- Steel core of a prosthetic thumb and, behind its pivot, the lever that drives it. Swings 31°.
- Datum: thumb axis. Positions are (forward, toward the back of the hand), in mm.
- Pivot: a brass bush with an 8.54 mm knurled seat, pressed in.
- Drive: an adjusting stud with M4 shank at (−11.8, 15.1); its 7 mm shoulder sits 0.8 mm off the shank's centre; nut 7 mm across flats. Its link pushes with up to 335 N.
- Between that link and the frame plate are 7.4 mm, of which a spanner needs 5 mm.
- The foam thumb ends at (77.5, −18.5). A 0.91 mm thick pad plate with an 8.2 × 2.48 mm slot starts at (69, −15.6) and rises 17.8° toward the pivot; the slot is centred 13 mm along.
- Knocks near the tip, at (66.5, −16.5): 100 N prying open, 50 N sideways.
- 1,000 a year; damp.

The spanner leaves 2.4 mm for this part, so it is flat 2.28 mm plate, and the sideways knock decides the steel. At the hub only 5.4 mm of plate remains beside the bush: 50 × 64 / (5.4 × 2.28² / 6) = 680 MPa, not counting help from the bush. S355 would bend. 450 HB wear plate does not.

The thumb side tapers straight from a hub of 7 mm radius to a tip of 1.6 mm, which follows the falling moment and saves mass. Its upper edge is the pad plate's seat, with an 8 mm tab that stands in the plate's slot and places it for welding.

The drive end has a 4.5 mm radius. The stud's shoulder reaches 4.3 mm from the shank's centre, so it bears fully at every setting. Outline and holes are laser cut. The bush and stud holes are reamed after the pad plate is welded on, since the heat could move them. Zinc flake follows, because plating could embrittle steel this hard.

The part in build123d (millimetres):

```python
"""Thumb lever. The finished solid has the thumb axis at its origin; its X runs backward, against the brief's forward, and its Y toward the back of the hand.
The constants below give places in the whole hand, with the same directions but another origin."""

import math
from build123d import *

def polar(centre, radius, angle):
    return centre[0] + radius * math.cos(math.radians(angle)), centre[1] + radius * math.sin(math.radians(angle))


THUMB = (-76.5, -31)
THUMB_PUSH = (20, 52)  # journal of the finger link on the thumb lever
THROW = 0.8  # of the eccentric there, drawn at mid range: it moves the thumb's tip 2.9 mm either way
PUSH_PIN = polar(THUMB, *THUMB_PUSH)
PUSH_SCREW = polar(PUSH_PIN, -THROW, THUMB_PUSH[1])
LINK_T = 2.28
REAMED = 0.03
M4 = 4
CORE_W = (7.6, 5, 3)
CORE_ENDS = {"index": ((-147, -18), (-151.5, -35), 68), "middle": ((-150, -13), (-150, -35), 79)}  # last joint, tip, slope of the pad plate
PAD_T = 0.91
PAD_OVERHANG = 2
PAD_TAB = (13, 8)
THUMB_CORE, THUMB_HUB = [(-86, -17, -10), (-143, -47.5, 1.6)], 7  # throat and tip: it tapers straight from the hub
BUSH_D = 8.5
ECCENTRIC_HEAD = (9, 1.2)


def offset_from(point, origin):
    return point[0] - origin[0], point[1] - origin[1]


def bearing(a, b):
    return math.degrees(math.atan2(b[1] - a[1], b[0] - a[0]))


def belt(wheels):
    """The face inside a belt laid anticlockwise round circles (x, y, radius); a negative radius is a hollow corner."""
    runs = []
    for a, b in zip(wheels, wheels[1:] + wheels[:1]):
        out = bearing(a, b) - math.degrees(math.acos((a[2] - b[2]) / math.dist(a[:2], b[:2])))
        runs.append((out, polar(a, a[2], out), polar(b, b[2], out)))
    edges = []
    for wheel, (before, _, start), (after, end, ahead) in zip(wheels, runs[-1:] + runs, runs):
        if wheel[2]:
            wrap = (after - before) % 360 - 360 * (wheel[2] < 0)
            edges.append(Edge.make_three_point_arc(start, polar(wheel, wheel[2], before + wrap / 2), end))
        edges.append(Edge.make_line(end, ahead))
    return Face(Wire(edges))


def pad_seat(tip, radius, slope, side):
    """Where a pad plate lies on a core whose tip is that circle: its start, its slope, and its side (1 is to the left of the slope)."""
    return polar(polar(tip, radius, slope + 90 * side), -PAD_OVERHANG, slope), slope, side


THUMB_SLOPE = bearing(THUMB_CORE[1], THUMB_CORE[0]) + math.degrees(math.asin((THUMB_CORE[0][2] - THUMB_CORE[1][2]) / math.dist(THUMB_CORE[0][:2], THUMB_CORE[1][:2])))
PAD_SEATS = {**{finger: pad_seat(tip, CORE_W[2] / 2, slope, -1) for finger, (_, tip, slope) in CORE_ENDS.items()},
             "thumb": pad_seat(THUMB_CORE[1], THUMB_CORE[1][2], THUMB_SLOPE, 1)}


def with_tab(outline, digit_name):
    """A core's outline with the tab that stands in its pad plate."""
    first, slope, _ = PAD_SEATS[digit_name]
    with BuildSketch() as core:
        add(outline)
        with Locations(Pos(polar(first, PAD_TAB[0], slope)) * Rot(Z=slope)):
            Rectangle(PAD_TAB[1], 2 * PAD_T)
    return core.face()


def thumb_lever_outline():
    throat, tip = THUMB_CORE
    return with_tab(belt([(*PUSH_SCREW, ECCENTRIC_HEAD[0] / 2), throat, (*PAD_SEATS["thumb"][0], 0), tip, (*THUMB, THUMB_HUB)]), "thumb")


with BuildPart() as lever:
    with BuildSketch():
        add(Pos(-THUMB[0], -THUMB[1]) * thumb_lever_outline())
        Circle(BUSH_D / 2, mode=Mode.SUBTRACT)
        with Locations(offset_from(PUSH_SCREW, THUMB)):
            Circle((M4 + REAMED) / 2, mode=Mode.SUBTRACT)
    extrude(amount=LINK_T)

result = lever.part
```
